A toy's leg linkage takes its motion from the road wheel's shaft. This part makes it. The shaft end is 2 mm across, knurled, and stands 3.35 mm out of the wheel's flat hub. A sliding bar straddles it with an acetal fork 6.7 mm wide, whose sides are upright and cover the outer 2.5 mm of the shaft end. They reach from 2.7 mm below the shaft's centre to 4.8 mm above.

The bar has to travel 2.4 mm in all, once per turn, against about 1 N, at five turns a second in either direction. Some dust gets in; assume no grease. Nothing may stand beyond the shaft's end. Two per toy, 200,000 a year.

A crank pin would need a disc to carry it and would stand beyond the shaft. A round disc set off centre goes straight onto the shaft and works the same in both directions.

Half of the 2.4 mm travel gives a throw of 1.2 mm. The disc is 6.6 mm across, 0.1 mm less than the fork. At its lowest, its widest line is 1.2 mm below the shaft's centre, well inside the fork's 2.7 mm.

Acetal is easily moulded, but the plain grade, running dry on an acetal fork, squeaks and wears. The disc must therefore be moulded in an acetal with PTFE or silicone in it, which slides dry on the fork. The bore is 1.94 mm, pressed over the knurl, with a chamfer on the side that goes on first. The thinnest wall is 3.3 − 1.2 − 0.97 = 1.1 mm, enough for a press fit that carries 1 × 1.2 = 1.2 mN m from the bar's load and, at a friction of 0.3, 0.3 × 1 × 3.3 = 1 mN m from the fork's rubbing on the rim: 2.2 mN m in normal running.

It is 3.35 mm long, so it stops on the wheel's hub and ends level with the shaft.

The part in FreeCAD (millimetres):

```python
"""Eccentric. The shaft's centre is at x = y = 0; z runs outward from the toy's centre plane, and the wheel's hub ends at z = 18.75."""

import FreeCAD as App
import Part
from FreeCAD import Vector

AXLE_D = 2
AXLE_FROM = 0.1
AXLE_LENGTH = 22
TRACK = 32.5
WHEEL_WIDTH = 5
PRESS = 0.06
LEAD_IN = 0.3  # chamfer of the bore
THROW, ECCENTRIC_D, ECCENTRIC_FACE = 1.2, 6.6, ((TRACK + WHEEL_WIDTH) / 2, AXLE_FROM + AXLE_LENGTH)  # it stops on the wheel's hub


def lead_in(at, d, z, way):
    """The chamfer at the mouth of a bore that runs up (1) or down (-1) from z."""
    return Part.makeCone(d / 2 + LEAD_IN, d / 2 - 0.1, LEAD_IN + 0.1, Vector(*at, z), Vector(0, 0, way))


length = ECCENTRIC_FACE[1] - ECCENTRIC_FACE[0]
eccentric = Part.makeCylinder(ECCENTRIC_D / 2, length, Vector(THROW, 0, ECCENTRIC_FACE[0]))
bore = Part.makeCylinder((AXLE_D - PRESS) / 2, length, Vector(0, 0, ECCENTRIC_FACE[0]))
eccentric = eccentric.cut(bore)
eccentric = eccentric.cut(lead_in((0, 0), AXLE_D - PRESS, ECCENTRIC_FACE[0], 1))

result = eccentric
Part.show(result)
```
